- Holds the bearing and seal behind a bevel gear in a robot's wrist. Four per robot, 6,000 a year.
- Datum: the gear's apex, distances along its shaft.
- Housing: 76 H7 bore from 47 to 74 mm, in aluminium. At 47 it narrows to the gear's room, 71 to 72 mm across, and that step stops the part toward the apex. A 3 mm retainer plate with a 51 mm hole, or in one place a spigot with a 52 mm hole, presses on the part at 74.
- Bearing: double-row, 25 × 52 × 20.6, starting at 50.
- Seal: 42 mm outside, 6 wide, behind the bearing.
- In the tightest place a pulley turns from 78 on. In another, everything stands 10 mm further out and no seal is fitted.
- The gear pushes the bearing away from the apex with about 1 kN.
- Oil on the gear's side; the belt's side must stay dry.
- Gear, shaft and bearing should come out together.

The gear's position depends on this ring, so the bearing needs a hard stop in the direction of thrust. It goes in from the gear's side, up to a shoulder at 70.6 mm, and a circlip holds it the other way. The thrust passes through the shoulder to the retainer plate.

The seal's bore follows directly behind. Seat, bearing bore, seal bore and both grooves are turned in one chucking from C45 tube, so the shaft runs true in its seal.

Outside, the body is 75.96 mm and slides into the housing. An O-ring groove with a 72 mm root squeezes a 2.5 mm ring by 20% and closes the second way out for oil. A 50 mm neck passes through the plate and ends at 77, 1 mm short of the pulley. On the gear's side a 64 mm nose stands 2.5 mm past the housing's bore and gives the circlip groove its edge.

The part in CadQuery (millimetres):

```python
"""Cartridge."""

import cadquery as cq

PILOT_PLAY, WIDE_PILOT_PLAY = 0.04, 0.14  # comes off spigots up to 100 across, and off larger ones
RING_GRIP = 0.02
BEARINGS = {"3205": {"d": 52, "width": 20.6}}
WRIST_SEALS = {30: (42, 6)}  # shaft: outside, width
BEARING_Z = {25: 50}
COLLAR_D, COLLAR_Z = 30, BEARING_Z[25] + BEARINGS["3205"]["width"]
CARTRIDGE_D, CARTRIDGE_NOSE, CARTRIDGE_Z, CARTRIDGE_RING_Z, CARTRIDGE_NECK, CARTRIDGE_TOP = 76, 44.5, 47, 65, 50, 77
RETAINER_Z = 74


def grooved(r, z, width, root):
    return [(r, z), (root, z), (root, z + width), (r, z + width)]


SPIGOT = lambda d: (d - (PILOT_PLAY if d <= 100 else WIDE_PILOT_PLAY)) / 2
ring_groove = lambda d, z=CARTRIDGE_RING_Z: (z - 1.65, 3.3, d / 2 - 2)  # for an O-ring of 2.5 cord
NEST_R = (BEARINGS["3205"]["d"] - RING_GRIP) / 2
NEST_SEAL_Z = CARTRIDGE_TOP - WRIST_SEALS[COLLAR_D][1]
NEST_GROOVE = (BEARING_Z[25] - 2.15, 2.15, 27.5)  # DIN 472: start, width, root
BEARING_NEST = [
    (21.5, CARTRIDGE_TOP),
    (21, CARTRIDGE_TOP - 0.8),
    (21, NEST_SEAL_Z),
    (23, NEST_SEAL_Z),
    (23, COLLAR_Z),
    (NEST_R, COLLAR_Z),
    *grooved(NEST_R, *NEST_GROOVE)[::-1],
    (NEST_R, CARTRIDGE_NOSE + 0.8),
    (NEST_R + 0.5, CARTRIDGE_NOSE),
]
CARTRIDGE_PROFILE = [
    (32, CARTRIDGE_NOSE),
    (32, CARTRIDGE_Z),
    (SPIGOT(CARTRIDGE_D) - 0.5, CARTRIDGE_Z),
    (SPIGOT(CARTRIDGE_D), CARTRIDGE_Z + 0.5),
    *grooved(SPIGOT(CARTRIDGE_D), *ring_groove(CARTRIDGE_D)),
    (SPIGOT(CARTRIDGE_D), RETAINER_Z),
    (CARTRIDGE_NECK / 2, RETAINER_Z),
    (CARTRIDGE_NECK / 2, CARTRIDGE_TOP),
    *BEARING_NEST,
]

result = (
    cq.Workplane("XZ")
    .polyline(CARTRIDGE_PROFILE)
    .close()
    .revolve(360, (0, 0, 0), (0, 1, 0))
)
```
